This part cools a 550 W mains motor in a hand tool. It sits on the motor shaft between the front bearing and the armature.

Lengths are measured rearward from the front bearing's rear face:

- Shaft: 9.03 mm, knurled, turning at 24,400 rpm.
- Bearing: its inner ring is 12.5 mm across; the outer ring stands still.
- Armature: an insulating sleeve, 12 mm across, begins at 9.5 mm.
- A fixed wall ends at 1.5 mm, with an opening 19 mm across round the shaft.
- A baffle stands at 16 mm, with an opening 42 mm across round the shaft. Air arrives through it from the motor.
- Air leaves sideways through slots in the housing. The space is free to a radius of 29 mm.

It must not slip or burst, and must stand warm air with fine wood dust. The plant cannot balance it on the shaft. Needed: 100,000 a year.

Air comes from the rear and must leave sideways, so this is a radial fan: a 52 mm disc with 20 straight blades on its rear face. The blades run from 16 to 25.8 mm radius, and their edges stop 1.5 mm short of the baffle.

The rim moves at 2,555 rad/s × 0.026 m = 66 m/s. For a plain disc the stress scale is density times speed squared, 1,360 × 66² = 6 MPa, which is low for glass-filled nylon (PA6-GF30) even when warm.

The blades load the disc far more. Each weighs 0.13 g and pulls outward with 18 N, which on a 1.6 mm disc acts 4.6 mm behind the mid-plane. Round the hub's 41 mm, 20 × 18 × 4.6 / 41 = 40 N·mm per mm, or 6 × 40 / 1.6² = 94 MPa. The disc's stiffness as a ring takes just over half, which leaves about 43 MPa, and a sharp corner at the hub would raise it further. Warm, moist PA6-GF30 breaks at roughly 70 MPa, so 1.6 mm is too thin for a part that must not burst. The disc is therefore 2.6 mm thick, with a 1 mm radius where its rear face meets the hub. The pull then acts 5.1 mm behind the mid-plane and gives 45 N·mm per mm, or 6 × 45 / 2.6² = 40 MPa, of which the same share leaves about 18 MPa. The disc's front face stands 2.5 mm from the fixed wall.

The bore is 8.94 mm, 0.09 tight on the knurl, and 9.5 mm long. It fills the space between bearing and armature, so the hub also sets their distance. Its front end is 12.4 mm across and touches only the bearing's inner ring.

All blades stand on one side and taper from 1.4 mm, so a plain two-part mould releases them. The even spacing keeps the part itself close to balance.

The part in CadQuery (millimetres):

```python
"""Fan. Z runs rearward along the shaft from 5 mm behind the front bearing's rear face; the disc's front face is at Z = -1.
SHAFT_X, FRONT_BEARING_X and FAN_X are places along the saw."""

import cadquery as cq

SHAFT_X = 37.5
PINION_D = 7.5
NECK_D = 4.5
CORE_D = 9.03
SHAFT_STEPS = [(PINION_D, 9.5), (NECK_D, 17.5), (8.006, 24.5), (CORE_D, 120.5), (6.006, 126.5)]  # diameter, end; bearing seats k5
FRONT_BEARING_X = SHAFT_X + SHAFT_STEPS[1][1]
FAN_X, FAN_D, FAN_BLADES, FAN_HUB = 67, 52, 20, 4.5

front, r = FRONT_BEARING_X + 7 - FAN_X, CORE_D / 2 - 0.045
hub = (
    cq.Workplane("XZ")
    .polyline([(r, front), (6.2, front), (6.4, -1), (FAN_D / 2, -1), (FAN_D / 2, 1.6), (6.6, 1.6), (6.5, FAN_HUB), (r, FAN_HUB)])
    .close()
    .revolve(360, (0, 0, 0), (0, 1, 0))
    .edges(cq.selectors.RadiusNthSelector(-2))  # where the disc's rear face meets the hub; the blades' pull bends it there
    .fillet(1)
)

blade_start, blade_end = 16, FAN_D / 2 - 0.2
blades = (
    cq.Workplane("XY", origin=(0, 0, 1.6))
    .polarArray((blade_start + blade_end) / 2, 0, 360, FAN_BLADES)
    .rect(blade_end - blade_start, 1.4)
    .extrude(9.5 - 1.6, taper=1)
)

result = hub.union(blades)
```
